This latch transmits the push that keeps a breaker's contacts shut, and folds clockwise once freed.

Datum: its pin's axis, and the middle of the live copper lever beside it (z 0). Angles run anticlockwise from the catch's face.

- Pin: 2 mm. The lever's face is at z 0.75, the pin's head at z 3.8.
- Link: 1.5 mm wire leg, from +z down to z 2, 4 mm out at 42.3 degrees. It pushes with about 21 N, 2 mm beside the pin (estimates).
- Trip lever: props the face 7.66 mm out, with 0.7 mm of overlap. A spring turns it toward the pin; the latch must stop it there, and hold it off while folded.
- Carrier's stop: 2.6 mm post up to z 2.3, 7.5 mm out at 35.7 degrees when caught. Allow 5.7 degrees of backward swing.
- Spring leg: at z 4.9, on a 1.2 mm peg 5.5 mm out at -5.7 degrees.

It works 4,000 times in a warm case. We need 500,000 a year.

An overlap of 0.7 mm decides whether the breaker holds or trips, so the latch must keep its sizes when warm, and it must insulate. Moulded PPS with 40% glass does both.

The catch's face is radial to the pin. It presses on the trip lever with about 21 x 2 / 7.66 = 5.5 N.

The tip reaches 8.01 mm from the pin, and a heel in front of the face stops the trip lever at 7.31 mm. Both radii are in this one part, so no other part's tolerance enters the overlap. The tip's end is an arc about the pin, on which the trip lever rides while the latch is folded. The arc spans 20 degrees, which leaves the 5.7 degrees to the carrier's post.

The plate is 2.8 mm thick and runs free between lever and pin head. The link's hole is blind: 0.9 mm of plastic stays between the wire and the live lever. The pin's bore is 2.2 mm, for a free pivot.

The model, in CadQuery:

```python
"""Latch. The origin is on the pin's axis, at the plate's underside: 0.9 above the middle of the live lever. The catch's face lies at -56.3 degrees."""

import math
import cadquery as cq

RUN = 0.2


def polar(radius, angle):
    return radius * math.cos(math.radians(angle)), radius * math.sin(math.radians(angle))


AXLE_D = 2
SPRING_PEG_R = 0.6
ARM, ARM_OFF, PROP_ANGLE, OVERLAP = 10, 80, 50, 0.7
KNEE, KNEE_R, EYE_R = polar(4, -14), 1.7, 2.2  # the link's eye, from the latch pin: out of line, so that the freed latch folds wherever the handle is held
CATCH = polar(ARM, PROP_ANGLE)[1]  # from latch pin to where the latch stands on the trip lever
TAKE_UP = 3.7
CATCH_ARC = 20
CATCH_FACE = ARM_OFF - PROP_ANGLE - 90 + TAKE_UP
LINK_D = 1.5
LINK_TIP = 2
GAP_HALF = 0.9
LATCH_TOP = 3.7
PEG_TOP = 5.6
LATCH_PEG = polar(5.5, -62)

thickness = LATCH_TOP - GAP_HALF
catch_r = CATCH + OVERLAP / 2
heel = [polar(CATCH - OVERLAP / 2, CATCH_FACE - angle) for angle in (13, 0)]
web = [
    (0, KNEE_R),
    (0, 0),
    polar(CATCH - 1.6, CATCH_FACE + CATCH_ARC),
    (KNEE[0] + 1.5, KNEE[1]),
    (KNEE[0], KNEE[1] + 1.5),
]

# the catch, and the arc that holds the trip lever off once tripped
catch = (
    cq.Workplane("XY")
    .lineTo(*polar(catch_r, CATCH_FACE))
    .threePointArc(polar(catch_r, CATCH_FACE + CATCH_ARC / 2), polar(catch_r, CATCH_FACE + CATCH_ARC))
    .close()
    .extrude(thickness)
)

# the trip lever's stop
stop = cq.Workplane("XY").polyline([(0, 0), polar(2, CATCH_FACE - 80), *heel]).close().extrude(thickness)

body = (
    cq.Workplane("XY")
    .circle(EYE_R)
    .extrude(thickness)
    .union(cq.Workplane("XY").center(*KNEE).circle(KNEE_R).extrude(thickness))
    .union(cq.Workplane("XY").polyline(web).close().extrude(thickness))
    .union(catch)
    .union(stop)
    .cut(cq.Workplane("XY").circle((AXLE_D + RUN) / 2).extrude(thickness))
)

# blind, to keep the link from the live lever
link_floor = LINK_TIP - RUN - GAP_HALF
link_hole = (
    cq.Workplane("XY", origin=(*KNEE, link_floor))
    .circle((LINK_D + RUN) / 2)
    .extrude(LATCH_TOP - link_floor)
)

peg = cq.Workplane("XY").center(*LATCH_PEG).circle(SPRING_PEG_R).extrude(PEG_TOP - GAP_HALF)

result = body.cut(link_hole).union(peg)
```
